Acid fumes attack the nuts and springs at the ends of a pump's tie rods. Cover each one, so that a fitter can take the cover off by hand.

Datum is the machined seat round the rod, 27 mm across, on the cylinder's flange. Above it stand disc springs 20 mm in diameter, up to 5.6 mm high, then a 16 mm washer and an M8 nut, 13 mm across flats, whose top is at 14.0 mm. The rod's own M8 thread goes on to 20.0 mm and is free for you to use. These heights are for a new, cold pump. The springs let the seat move along the rod: up to 0.6 mm away from the nut as the pump's PTFE settles, and about 0.5 mm towards it when the PTFE is hot. The cover carries no load beyond its own tightening. Eight go on each pump, so 6,400 a year.

Polypropylene stands up to the fumes, and 6,400 a year is plenty for an injection mould, so the cap can hold its own thread and needs no other fastener.

It is a cup 26 mm across and 20.5 mm long, which stands over the 27 mm seat. With a 2.2 mm wall it clears the 20 mm springs by about 0.7 mm all round. Inside the top, a boss with an M8 thread starts at 14.0 mm, where it tightens on the nut, and takes 6 mm of the rod. The inside ends at 20.8 mm, so the boss meets the nut before the rod touches the top, even if nut and washer are thin.

The rim stands 2.5 mm above the seat, because a cap that tightens on the seat can't follow it. Hot PTFE would push the seat about 0.5 mm against a rim that the thread holds fast, a load that can strip or crack the cap. Once the PTFE has settled by 0.6 mm, the nut's top is at 14.6 mm, and would stop a boss that starts at 14.5 mm 0.1 mm before the rim reached its seat. A soft closed-cell FKM ring, 22 mm inside, 26 mm outside and 4 mm thick, lies on the seat round the springs and fills the gap under the rim, which varies from 2.0 to 3.1 mm. It is cut from sheet, one for each cap.

The mould asks for even walls, so the boss has the same 2.2 mm as the cup. The outside has 1 degree of draft and a 5 mm radius at the top. An unscrewing core forms the thread.

The model, in CadQuery, is of the cap without its ring, and measures heights from the rim:

```python
"""Nut cap."""

import cadquery as cq

DRAFT = 1
TIE_THREAD = 8
# The boss tightens on the nut, which holds the rim 2.5 above the seat, on a soft ring
CAP_D, CAP_L, CAP_R, CAP_WALL, CAP_BOSS_FROM = 26, 20.5, 5, 2.2, 11.5


def inward(z):
    return cq.Workplane(cq.Plane(origin=(0, 0, z), xDir=(-1, 0, 0), normal=(0, 0, -1)))


cap = (
    cq.Workplane("XY")
    .circle(CAP_D / 2)
    .extrude(CAP_L, taper=DRAFT)
    .faces(">Z")
    .edges()
    .fillet(CAP_R)
    .faces("<Z")
    .shell(-CAP_WALL)
)

# threaded boss
boss_r = TIE_THREAD / 2 + CAP_WALL
boss = (
    inward(CAP_L - CAP_WALL)
    .circle(boss_r)
    .extrude(CAP_L - CAP_WALL - CAP_BOSS_FROM, taper=DRAFT)
)
cap = (
    cap.union(boss)
    .edges("%CIRCLE")
    .filter(lambda e: abs(e.radius() - boss_r) < 1e-3)
    .fillet(0.3)
)
cap = cap.cut(inward(CAP_L - CAP_WALL).circle(TIE_THREAD / 2).extrude(CAP_L))

result = cap
```
